In a treadmill with powered incline, two arms swing on the base and lift the deck by its hinges. This is one arm; 40,000 are needed a year. Distances run rearward from the base pivot's axis.

- At 0: a steel pivot sleeve, 28 mm outside diameter, passes across the arm.
- At 320 mm: a hinge sleeve, 18 mm outside diameter, passes across it. It sits in a clevis 29 mm wide inside, with a 1 mm bush flange on each side of the arm.
- At 125 mm: a 40 x 40 mm cross tube joins the inner face, level with the axis.
- At 165 mm: in the lowest position the arm rests on a rubber stop whose top is 20 mm below the axis.
- Load: if the actuator stalls, this arm gets 2,200 N downward through the cross tube, acting 75 mm behind the pivot.
- The arm swings 17 degrees for incline and 65 for folding.

The stop and the clevis nearly settle the section. The underside must lie 20 mm below the axis, so a tube centred on it is 40 mm high. At 25 mm wide it leaves 1 mm of play beside each flange. I take 25 x 40 x 2 stock tube in S235, sawn to 359 mm, drilled across and welded to its sleeves.

The 40 mm height also leaves 6 mm of wall above and below the 28 mm hole. Both ends run 8 mm past their holes.

Bending is worst at the cross tube. The pivot carries 2,200 x (1 - 75/320) = 1,680 N, and 125 mm away that is 210 N·m. With a section modulus of 2.45 cm³ the stress is 86 MPa, well under the yield of 235. A pressed arm could be lighter but would need a die and a closing weld.

The part in FreeCAD (millimetres):

```python
"""Incline arm. x runs forward from the tube's rear end: the hinge's axis is at x = 17 and the base pivot's at x = 336.6, both at z = 0.
HINGE and PIVOT are places in the whole treadmill."""

import FreeCAD as App
import Part
from FreeCAD import Vector


DECK_RISE = 2.3
DECK = App.Placement(Vector(0, 0, 0), App.Rotation(Vector(0, 1, 0), -DECK_RISE))
FRAME_LOW = 45
CLEVIS_EYE = 30
HINGE_X = 1272
HINGE = DECK.multVec(Vector(HINGE_X, 0, FRAME_LOW - CLEVIS_EYE))  # deck on incline frame
PIVOT = Vector(1590, 0, HINGE.z)  # incline frame on base
ARM_REAR = HINGE.x - 17
ARM_FRONT = PIVOT.x + 22
PIVOT_SLEEVE_D = 28
HINGE_SLEEVE_D = 18

# along x
w, h, wall, r = 25, 40, 2, 3
length = ARM_FRONT - ARM_REAR


def rounded_bar(width, height, radius):
    bar = Part.makeBox(length, width, height, Vector(0, -width / 2, -height / 2))
    return bar.makeFillet(radius, [e for e in bar.Edges if e.BoundBox.XLength > 1])


bore = rounded_bar(w - 2 * wall, h - 2 * wall, r - wall)
arm = rounded_bar(w, h, r).cut(bore)

for x, d in ((HINGE.x - ARM_REAR, HINGE_SLEEVE_D), (PIVOT.x - ARM_REAR, PIVOT_SLEEVE_D)):
    arm = arm.cut(Part.makeCylinder(d / 2, 2 * w, Vector(x, -w, 0), Vector(0, 1, 0)))

result = arm
Part.show(result)
```
